Sound reaches a robot's microphone through a printed duct, and the joint between duct and circuit board must not leak, or the microphone hears the motors inside. Centred on the duct's 2.4 mm mouth, the duct ends in a land 5.4 mm across, cut flat 2.5 mm behind the centre; the board's underside, with a 0.5 mm sound hole on the same centre, comes to rest 1.0 mm above it after sliding in 0.6 mm higher and dropping straight down. The joint stays dry indoors, and 300 are needed a year.

A soft ring takes up the scatter between a printed land and a screwed-down board. Foam does this with little force, so it doesn't bow the board.

The ring is 1.5 mm thick when free and is squeezed to 1.0 mm, a third. That closes it against the layer lines of the print. It also stays under the 1.6 mm gap during the slide, so the board passes over it and then presses it straight down without dragging it aside.

The outside is 5.4 mm, the same as the land, and overhangs its flat by only 0.2 mm. The bore is 2.0 mm, wide enough that the foam can't cover the 0.5 mm sound hole if it sits slightly off centre. The ring is then 1.7 mm wide all round. It is laser cut from self-adhesive sheet, bore first, while the piece is still held by the sheet.

The model, in FreeCAD:

```python
"""Microphone gasket. Seals the duct to the port in the board, which squeezes it by a third"""

import FreeCAD as App
import Part
from FreeCAD import Vector

GASKET_D = 5.4
GASKET_BORE = 2.0
GASKET_FREE = 1.5

gasket = Part.makeCylinder(GASKET_D / 2, GASKET_FREE)
gasket = gasket.cut(Part.makeCylinder(GASKET_BORE / 2, GASKET_FREE + 2, Vector(0, 0, -1)))

result = gasket
Part.show(result)
```
